Two chips in each rack instrument need cooling, 8,000 a year in all, and one part should suit both. The hotter chip is 14 x 14 mm, gives off 2.5 W and has to stay under 105 °C. On it lies a 1 mm thermal pad of 3 W/mK, whose top is the datum for height.

Air at up to 58 °C drifts past slowly along x. From the chip's centre, the board has 3 mm holes at (-10, -17) and (10, 17) for sprung pins, which press this part down with 6.8 N in all. The pins' heads are 5.5 mm across and their springs 4.5. The cover is 32 mm above the pad.

I extrude it in 6063 aluminium, saw it to 30 mm and drill two holes. The section is constant along x, so the six fins lie with the air. They are 1.2 mm thick, 14 high and 5 apart on a 2.4 mm base.

That gives about 6,300 mm² of surface. At 10 W/m²K, 2.5 W raises it 40 K, and the pad adds 2.5 x 0.001 / (3 x 0.000196) = 4 K. From 58 °C the chip reaches about 102 °C. The margin is thin and rests on an assumed air film, so it has to be measured.

The base is 42 mm wide, but the fins cover only the middle 26. The open flanges take the pins: a head clears the nearest fin by 1.1 mm. The holes lie diagonally opposite, so the springs' sum acts at the chip's centre. At 16 g, the sink is held by some 40 times its weight.

The part in OpenSCAD (millimetres):

```openscad
// Heat sink.

$fn = 96;

heat_l = 30;
heat_w = 42;
heat_base = 2.4;
fin_t = 1.2;
fin_h = 14;
fin_pitch = 5;
fins = 6;
fillet_r = 0.4;

pin_holes = [[-10, -17], [10, 17]];
pin_hole = 3;

eps = 0.01;

module round_outer(r) {
    offset(r = r) offset(delta = -r) children();
}

module round_inner(r) {
    offset(r = -r) offset(delta = r) children();
}

module profile() {
    translate([-heat_w / 2, 0])
        square([heat_w, heat_base]);

    for (i = [0 : fins - 1])
        translate([(i - (fins - 1) / 2) * fin_pitch - fin_t / 2, 0])
            square([fin_t, heat_base + fin_h]);
}

module sink() {
    difference() {
        rotate([90, 0, 90])
            linear_extrude(height = heat_l, center = true)
                round_outer(fillet_r)
                    round_inner(fillet_r)
                        profile();

        for (p = pin_holes)
            translate([p[0], p[1], -eps])
                cylinder(d = pin_hole, h = heat_base + 2 * eps);
    }
}

sink();
```
